Please design the bracket that holds the roll motor of a small camera gimbal under its circuit board.

Datum: the roll axis at the motor's mounting face, y up, z forward. The motor is 26.8 mm across and 13 mm long, and has M2.5 threads at x = ±9.5 and y = ±8. Its shaft's end turns in a 7 mm opening in the middle of the mounting face, flush with it, and must stay free. The board's underside is at y = 41. It has two 3.2 mm holes, at x = -2 and 14, z = 6, for M3 screws from above; nuts can't be reached there.

A 3 mm stop pin, parallel to the axis, must stand 18.5 mm from it, 68.4 degrees up from +x. It must reach z = 17 and take 2.2 N from the moving arm.

Motor, arms and camera pull down with 5 N at 3 g, centred 40 mm ahead of the face. The aircraft flies outdoors. 120 a year.

The motor face and the board stand at right angles, and the angle between them tilts the camera. I mill both from one block of aluminium 6061-T6 rather than join two plates.

The web is 3 mm thick. It starts as a 26 mm disc behind the motor and leans over to a 24 mm wide top, centred 6 mm to the side, under the board's holes. A 10 mm window lightens it. There, 5 x 40 = 200 N mm on about 20 mm³ gives 10 MPa.

The foot reaches forward over the motor, 14 mm from the web's back, and is 4 mm thick. It has tapped M3 holes, so the screws go in from above without nuts.

The stop pin's hole is reamed to 2.98 mm and the pin pressed in. Plain 2.9 mm holes take the motor's screws. A 7 mm hole on the axis clears the shaft's end. Black anodising protects the surface.

The model, in build123d:

```python
"""Hanger. Flat on xy with the roll axis at the origin, y up; its foot stands up toward +z.
z = 0 is the web's back, 3 mm behind the motor's face, so each z here is 3 more than in the brief."""

import math
from build123d import *

DOWN = (Align.CENTER, Align.CENTER, Align.MAX)
CUT = Mode.SUBTRACT
M25_CLEAR = 2.9
PRESS = 0.02
DOME_Z = 123
MOTOR_HOLES = [(-9.5, 0), (9.5, 0), (0, -8), (0, 8)]  # the usual 19 x 16 cross of small outrunners
SPACER_L, UPPER_PLATE_T, DAMPER_GAP, GIMBAL_PCB_T = 8, 2, 11, 2
UPPER_PLATE_Z = DOME_Z - SPACER_L - UPPER_PLATE_T
GIMBAL_PCB_Z = UPPER_PLATE_Z - DAMPER_GAP - GIMBAL_PCB_T
DAMPER_Y = -91
AXIS_Z = 59
ROLL_X = -6
ROLL_RANGE = [-30, 30]
ROLL_PIN = (3, 20)
ROLL_PIN_R = 18.5
GM_L = 13
GM_BEARING_D = 7
ROLL_FACE_Y = -74
HUB_R = 13
BAR_HALF = 10
HANGER_T, HANGER_W, HANGER_FOOT, HANGER_FOOT_T, HANGER_SCREW_X, HANGER_SCREW_Y = 3, 24, 14, 4, 8, -67
HANGER_WINDOW_AT, HANGER_WINDOW_D = (4, 27), 10
HANGER_Y = ROLL_FACE_Y + GM_L


def turned(x, y, angle):
    a = math.radians(angle)
    return x * math.cos(a) - y * math.sin(a), x * math.sin(a) + y * math.cos(a)


HANGER_RISE = GIMBAL_PCB_Z - AXIS_Z
HANGER_TAP_Z = HANGER_Y + HANGER_T - HANGER_SCREW_Y
HANGER_SCREWS = [(x, HANGER_SCREW_Y - DAMPER_Y) for x in (-HANGER_SCREW_X, HANGER_SCREW_X)]


def pin_gap(half, pin, radius):
    """The angle between an arm and a stop pin that touches its flank."""
    return math.degrees(math.asin((half + pin[0] / 2) / radius))


ROLL_PIN_ANGLE = pin_gap(BAR_HALF, ROLL_PIN, ROLL_PIN_R) - ROLL_RANGE[0]  # up from +x, where the level roll arm points
ROLL_PIN_AT = turned(ROLL_PIN_R, 0, ROLL_PIN_ANGLE)


def hanger_sketch():
    with BuildSketch() as web:
        left, right, knee = -ROLL_X - HANGER_W / 2, -ROLL_X + HANGER_W / 2, HANGER_RISE - 3 * HANGER_FOOT_T
        Circle(HUB_R)
        Polygon((-HUB_R + 4, 0), (HUB_R - 4, 0), (right, knee), (right, HANGER_RISE), (left, HANGER_RISE), (left, knee), align=None)
        fillet(web.vertices().filter_by(lambda v: 1 < v.Y < knee + 1), 6)
    return web.sketch


outline = hanger_sketch()
with BuildPart() as hanger:
    extrude(outline, HANGER_T)
    with Locations((-ROLL_X, HANGER_RISE, 0)):
        Box(HANGER_W, HANGER_FOOT_T, HANGER_FOOT, align=(Align.CENTER, Align.MAX, Align.MIN))
    with Locations(HANGER_WINDOW_AT):
        Hole(HANGER_WINDOW_D / 2)
    Hole(GM_BEARING_D / 2)
    with Locations(ROLL_PIN_AT):
        Hole((ROLL_PIN[0] - PRESS) / 2)
    with Locations(*MOTOR_HOLES):
        Hole(M25_CLEAR / 2)
    with Locations(*[Pos(x - ROLL_X, HANGER_RISE, HANGER_TAP_Z) * Rot(-90, 0, 0) for x, _ in HANGER_SCREWS]):
        Cylinder(3 / 2, HANGER_FOOT_T, align=DOWN, mode=CUT)  # M3

result = hanger.part
```
